A 45 g toy formula car that also flies needs its front wing, 200,000 of them a year, and it has to look like a racing wing while weighing next to nothing. It hangs from the flat underside of the nose, 15.4 mm above the floor: take the vertical 1.4 mm screw there as datum, with two 2 mm holes 3.3 mm ahead of it and 2.4 mm to each side. Keep it behind the nose's tip, 20 mm ahead of the screw, at least 5 mm off the floor, and clear of two rotor rings whose front edges stand 4 mm behind the screw at 37.5 mm to each side; it will be knocked against skirting boards and dropped from 1 m.

Knocks and low mass both point to polypropylene, moulded at about 0.7 mm: it bends on a skirting board and comes back. A flat plate that thin would flap, so the blade is folded into three steps, and each step stiffens it along the span. A spar under the last step and a rib at each root add depth where the outer flaps join the middle.

An arch carries the wing from the nose. It is hollow, with a tunnel that widens toward the front so that one slide can form it. One screw alone would let the wing swivel, so two pegs, 1.8 mm at their roots, enter the nose's holes and keep it square.

The span is 82 mm over the end plates' feet. The end plates stop 3.4 mm ahead of the rotor rings, and the lowest edge stays 7.2 mm above the floor.

CAD program (FreeCAD, mm):

```python
"""Front wing, drawn where it sits on the car: z = 0 is the floor, the nose points toward -y, x runs to the car's left, and the nose's screw stands at x = 0, y = -115.5."""

import math
import FreeCAD as App
import Part
from FreeCAD import Vector

PP_WALL = 0.7
DRAFT = math.tan(math.radians(0.7))
CLEAR = 1.6
HEAD_ROOM = 3.1
NOSE_SCREW_Y = -115.5
FLAP_ROOT_X, FLAP_TIP_X = 12, 37.3
FLAP_ROOT = ((-133.2, 7.2), (-133.1, 10.1), (-128.2, 10.2), (-128.1, 10.9), (-124.1, 11), (-124, 11.6), (-118.3, 11.7))  # y, z of the upper face
FLAP_TIP = ((-130.7, 10.4), (-130.6, 14.3), (-125.4, 14.6), (-125.3, 16.4), (-120.3, 16.6), (-120.2, 17.7), (-116.3, 17.8))
FLAP_MIDDLE = ((-131.1, 7.2), (-131, 9.2), (-127.6, 9.35), (-127.5, 10.2), (-124.1, 10.35), (-124, 11.1), (-120, 11.25))
FRONT_PLATE = ((-132.2, 9.2), (-132.1, 15.2), (-131.3, 16), (-121.5, 18), (-115.3, 18.6), (-114.9, 9.2))
FRONT_FOOT = ((37.8, -132.2), (39.2, -132.6), (40, -131.4), (41, -116.9), (41, -114.9), (37.8, -114.9))
BRIDGE_TOP, BRIDGE_X, BRIDGE_SLOPE = 15.4, 5.8, 39
BRIDGE_PLAN = ((5.3, -121), (11.9, -132), (12.2, -132), (12.2, -118.4), (9, -112.5))
BRIDGE_T, NOSE_PEG, NOSE_PEG_D, SPAR_Z = 1.1, (2.4, -118.8), 1.8, 7.4


def skin(*outlines):
    """A solid through polygons in space."""
    return Part.makeLoft([Part.makePolygon([Vector(*p) for p in o], True) for o in outlines], True, True)


def prism_x(profile, x0, x1):
    return skin(*([(x, y, z) for y, z in profile] for x in (x0, x1)))


def prism_z(profile, z0, z1):
    return skin(*([(x, y, z) for x, y in profile] for z in (z0, z1)))


def post(x, y, root, tip, d, draft=DRAFT):
    """A round post or core pin, d across at its tip."""
    length = abs(tip - root)
    base, way = Vector(x, y, root), Vector(0, 0, 1 if tip > root else -1)
    if draft:
        return Part.makeCone(d / 2 + length * draft, d / 2, length, base, way)
    return Part.makeCylinder(d / 2, length, base, way)


def both_sides(half):
    """A symmetric outline from its left half."""
    return [*half, *((-a, b) for a, b in half[::-1] if a)]


def mirrored(*solids):
    return [*solids, *(s.mirror(Vector(0, 0, 0), Vector(1, 0, 0)) for s in solids)]


def stepped(top, wall=PP_WALL + 0.04):
    """The section of a stepped flap: its upper face, and the lower one a wall behind and below it."""
    return [*top, (top[-1][0], top[-1][1] - wall), *((y + wall, z - wall) for y, z in top[-2:0:-1]), (top[0][0] + wall, top[0][1])]


def under_flap(top):
    """The section of all that lies below the middle of a stepped flap."""
    middle = [(top[0][0] + PP_WALL / 2, top[0][1] + 0.15), *((y + PP_WALL / 2, z - PP_WALL / 2) for y, z in top[1:])]
    return [(-170, middle[0][1]), *middle, (-80, middle[-1][1]), (-80, -30), (-170, -30)]


def bridge(front, rear, wall=0):
    """The arch that hangs the front wing from the nose; with a wall, the tunnel under it, which widens toward the front."""
    slope = math.radians(BRIDGE_SLOPE)
    outlines = []
    for y in (front, rear):
        depth = wall and wall + (y - BRIDGE_PLAN[1][1]) * DRAFT
        x, z = BRIDGE_X - depth * math.tan(slope / 2), BRIDGE_TOP - depth
        outlines.append([(u, y, v) for u, v in both_sides([(x, z), (x + (z - 5 + wall) / math.tan(slope), 5 - wall)])])
    return skin(*outlines)


wall, foot_z = PP_WALL, FRONT_PLATE[0][1]
(lead, low), trail = FLAP_ROOT[0], FLAP_ROOT[-1][0]

wing = bridge(-134, -110).cut(bridge(-135, -109, wall))
wing = wing.common(prism_z(both_sides(BRIDGE_PLAN), 5, 20))
below = Part.makeBox(40, FLAP_MIDDLE[-1][0] + 140, 20, Vector(-20, -140, 0))
wing = wing.cut(prism_x(under_flap(FLAP_MIDDLE), -20, 20).common(below))
wing = wing.fuse(prism_x(stepped(FLAP_MIDDLE), 0.3 - FLAP_ROOT_X, FLAP_ROOT_X - 0.3)).removeSplitter()
flap = skin(*([(x, y, z) for y, z in stepped(top)] for x, top in ((FLAP_ROOT_X, FLAP_ROOT), (FLAP_TIP_X + 0.3, FLAP_TIP))))
wing = wing.fuse(mirrored(flap)).removeSplitter()

# root ribs, end plates and their feet
root_rib = prism_x([*((y - 0.05, z + 0.1) for y, z in FLAP_ROOT[1:]), (trail - 0.05, 8.8), (lead + 4, low), (lead - 0.15, low)],
                   FLAP_ROOT_X - 0.5, FLAP_ROOT_X + 0.4)
wing = wing.fuse(mirrored(root_rib)).removeSplitter()
plate = skin(*([(FLAP_TIP_X + t - (z - FRONT_PLATE[4][1]) * DRAFT, y, z) for y, z in FRONT_PLATE] for t in (0, wall + 0.15)))
wing = wing.fuse(mirrored(plate)).removeSplitter()
wing = wing.fuse(mirrored(prism_z(FRONT_FOOT, foot_z, foot_z + wall + 0.25))).removeSplitter()


# the spar under the last step, webs that tie the leading edges together, the screw's seat, and two pegs that keep the wing square to the nose
def spar(x, y, low, high):
    return [(x, y + 0.02, high), (x, y + 0.07, low), (x, y + wall + 0.09, low), (x, y + wall + 0.14, high)]


def web(x, y, z):
    return [(x, y, z), (x, y + wall + 0.05, z), (x, y + wall + 0.05, z + 2.3), (x, y, z + 2.3)]


(root_y, root_z), (tip_y, tip_z) = FLAP_ROOT[4], FLAP_TIP[4]
wing = wing.fuse(mirrored(skin(spar(FLAP_ROOT_X, root_y, SPAR_Z, root_z + 0.1),
                               spar(FLAP_TIP_X + 0.3, tip_y, tip_z - 1.2, tip_z + 0.5)))).removeSplitter()
wing = wing.fuse(skin(*(spar(x, root_y, SPAR_Z, FLAP_MIDDLE[4][1] + 0.3) for x in (-FLAP_ROOT_X, FLAP_ROOT_X)))).removeSplitter()
wing = wing.fuse(mirrored(skin(web(FLAP_ROOT_X, FLAP_MIDDLE[0][0], low),
                               web(FLAP_ROOT_X + 6, lead + 0.65, low + 0.8)))).removeSplitter()
wing = wing.fuse([post(0, NOSE_SCREW_Y, BRIDGE_TOP - 0.3, BRIDGE_TOP - BRIDGE_T, HEAD_ROOM),
                  *mirrored(post(*NOSE_PEG, BRIDGE_TOP - 0.3, BRIDGE_TOP + wall + 0.2, NOSE_PEG_D - 0.18, 0.1))]).removeSplitter()
wing = wing.cut(post(0, NOSE_SCREW_Y, BRIDGE_TOP - 2, BRIDGE_TOP + 1, CLEAR, 0))

result = wing.removeSplitter()
Part.show(result)
```
